A mowing robot has three equal outrunner motors, two for propellers and one for the cutter, and one design of mount should serve them all, 15 a year. From the motor's axis, its 43 mm base has four M3 threads on a 25 mm circle, and 8 mm cooling vents on a 29 mm circle, midway between them; the lower bearing is open at the centre. The mount is held by M3 bolts at ±30 and ±16 mm, on two 10 mm tubes for the propellers and on two 10 mm ribs for the cutter. Each propeller pulls with 10 N, torque peaks at 0.35 N m, and the motors run warm.

A printed plate would creep under the screws of a warm motor, so the seat is 3 mm aluminium 5052-H32, laser-cut and painted. It needs no bends, and it spreads the motor's heat.

The outline is 70 × 44 mm, which covers both tubes to their outer edges. Four 8 mm vents lie in line with the motor's own, and a 10 mm eye leaves its bearing open. Without the vents the plate would close the motor's lower air inlets.

The weakest section runs across the middle, through the eye and two vents, where 18 mm of width is left. A 10 N pull over the 60 mm between bolts gives 150 N mm, and so 5.6 MPa. Thickness is therefore set by stiffness under a spinning rotor more than by strength. All bolt holes are 3.4 mm, to take up small errors in the bought tubes' drilling.

CAD program (CadQuery, mm):

```python
"""Motor seat."""

import math
import cadquery as cq

M3_CLEAR = 3.4
TUBE = 10
TRUSS_W = 60
SEAT_L, SEAT_T, SEAT_BOLT_Y, SEAT_EYE = 44, 3, 16, 10
MOTOR_PCD = 25
VENT_D = 8
VENT_PCD = 29
CORNERS = {"rear right": (-1, -1), "front right": (1, -1), "front left": (1, 1), "rear left": (-1, 1)}


def grid(width, length):
    return [(i * width / 2, j * length / 2) for i, j in CORNERS.values()]


def circle_of(diameter, count, start=0):
    return [(diameter / 2 * math.cos(a), diameter / 2 * math.sin(a)) for a in (math.radians(start + 360 * k / count) for k in range(count))]


MOTOR_HOLES = circle_of(MOTOR_PCD, 4, 45)
SEAT_BOLTS = grid(TRUSS_W, 2 * SEAT_BOLT_Y)

seat = (
    cq.Workplane("XY")
    .rect(TRUSS_W + TUBE, SEAT_L)
    .extrude(SEAT_T)
    .edges("|Z")
    .fillet(3)
)
seat = seat.cut(cq.Workplane("XY").circle(SEAT_EYE / 2).extrude(SEAT_T))
seat = seat.cut(
    cq.Workplane("XY")
    .polarArray(VENT_PCD / 2, 0, 360, 4)  # in line with the motor's vents
    .circle(VENT_D / 2)
    .extrude(SEAT_T)
)
seat = seat.cut(
    cq.Workplane("XY")
    .pushPoints(MOTOR_HOLES + SEAT_BOLTS)
    .circle(M3_CLEAR / 2)
    .extrude(SEAT_T)
)

result = seat
```
